A fire nozzle makes a hollow jet: water leaves the throat and meets a body that turns it outward through a ring-shaped gap. Design that body. Heights count forward from the throat's end.

- The throat is 62 mm across, then flares at 45° to 84 mm at a height of 11 mm.
- A 16 mm rod ends at height 0, tapped M10. Three loose rings, each 3 mm thick and 16 mm outside, lift the body off it; any of them can be moved to the front, under the screw's head.
- With all three under it the gap must be about 1,880 mm². Each one removed must clearly reduce the flow.
- A sleeve of 90 mm bore slides past outside.
- The body must stay centred with any number of rings.
- Load: 4.2 kN of water thrust, taken by an M10 screw with a 20 mm washer.
- One per nozzle, 120 a year.

The brief asks for a round body whose shape meters the flow, so it is turned from 6061-T6 bar and anodised against the water.

The disc is 68 mm across, wider than the throat, so all water is turned outward, and it leaves 11 mm to the sleeve. Its rear is a cone that starts at a slim hub and ends in a 4.5 mm rim. With three rings the rim stands 8.1 mm from the flare, measured square to it. The ring there has a mean radius of 36.9 mm, so the gap is 2π × 36.9 × 8.1 = 1,880 mm². Each ring taken out moves the cone 3 mm toward the flare.

The hub has a socket of 16.2 mm, 16 deep. With all 9 mm of rings in it, it still overlaps the rod by 7 mm and stays centred. Ahead of it 10 mm of metal with a 10.5 mm hole takes the screw. Under the washer the thrust presses with 18.5 MPa.

The part in OpenSCAD (millimetres):

```openscad
// Baffle. Forward is +z, and the throat's end, height 0, lies at z = 221.

$fn = 180;

STEM_D = 16;
STEM_END = 221;
BAFFLE_D = 68;
BAFFLE_TOP = 240;
BAFFLE_RIM = 4.5;
BAFFLE_SOCKET = 16;
FLOW_RINGS = 3;
FLOW_RING_T = 3;
BAFFLE_SEAT = STEM_END + FLOW_RINGS * FLOW_RING_T;

// Revolves a half section of (radius, z) about z.
module spin(corners) {
    rotate_extrude()
        polygon(corners);
}

r = BAFFLE_D / 2;
socket = STEM_D / 2 + 0.1;
foot = BAFFLE_SEAT - BAFFLE_SOCKET;

spin([
    [socket, foot],
    [10, foot],
    [12, BAFFLE_SEAT - 7],
    [r, BAFFLE_TOP - BAFFLE_RIM],
    [r, BAFFLE_TOP - 1],
    [r - 1, BAFFLE_TOP],
    [5.25, BAFFLE_TOP],
    [5.25, BAFFLE_SEAT],
    [socket, BAFFLE_SEAT]
]);
```
